The last tube of an evaporator and the suction line that follows it are of different sizes, and a short piece must join them end to end.

Both lie on one axis; the datum is the evaporator tube's end face.

- Evaporator tube: copper, 6.44 mm bore, 7.3 mm outside.
- Suction line: copper, 7.1 mm bore, 8 mm outside. Its mouth faces the tube and may stand up to 3 mm away.
- Each joint needs at least 5 mm of overlap, and the depth in the evaporator tube must set itself.
- 6.7 g/s of R134a vapour at about 26 kg/m³ passes, and its pressure loss should be negligible beside 5 bar.
- It must be tight at 26 bar. It runs cold and wet.
- One per cooler, 2,000 a year.

The piece goes inside both tubes, so its outside has two diameters and a step between them. I turn it from copper, the same metal as its neighbours, which suits one braze for both joints.

The thin end is 6.35 across and 6 long. It enters the 6.44 bore with 0.09 to spare, and a small taper helps it in. The thick end is 7.0 across, for the 7.1 bore of the suction line. The step between them stops on the tube's end face, so the depth needs no gauge.

The thick end is 8 long: 6 in the line, and 2 left bare to keep the two brazes apart.

The bore is 5.3. Gas passes at 0.0067 / (26 x 22 x 10⁻⁶) = 12 m/s, a dynamic pressure of about 2 kPa. The wall behind the taper is 0.525 and sees 13 MPa at 26 bar.

The part in FreeCAD (millimetres):

```python
"""Suction adapter."""

import FreeCAD as App
import Part
from FreeCAD import Vector

TUBE_D = 7
SOCKET = 6  # lap of a brazed joint
LINE_D = 6.35
ADAPTER_L = 12
NIPPLE_BORE, NIPPLE_BARE = 5.3, 2  # of the suction line's adapter; it shows this far between its two brazes


def turned(*outline):
    """Revolves an outline of (radius, height) about z."""
    points = [Vector(r, 0, z) for r, z in outline]
    section = Part.Face(Part.makePolygon(points + points[:1]))
    return section.revolve(Vector(0, 0, 0), Vector(0, 0, 1), 360)


ADAPTER_OUTSIDE = [(LINE_D / 2 - 0.5, -SOCKET), (LINE_D / 2, 0.5 - SOCKET), (LINE_D / 2, 0), (TUBE_D / 2, 0), (TUBE_D / 2, ADAPTER_L - SOCKET)]
NIPPLE_OUTSIDE = [(LINE_D / 2 - 0.2, -SOCKET), *ADAPTER_OUTSIDE[1:-1], (TUBE_D / 2, NIPPLE_BARE + SOCKET)]

# into the expanded tube up to its shoulder, on z = 0; the suction line goes over the rest
adapter = turned((NIPPLE_BORE / 2, -SOCKET), *NIPPLE_OUTSIDE, (NIPPLE_BORE / 2, NIPPLE_BARE + SOCKET))

result = adapter
Part.show(result)
```
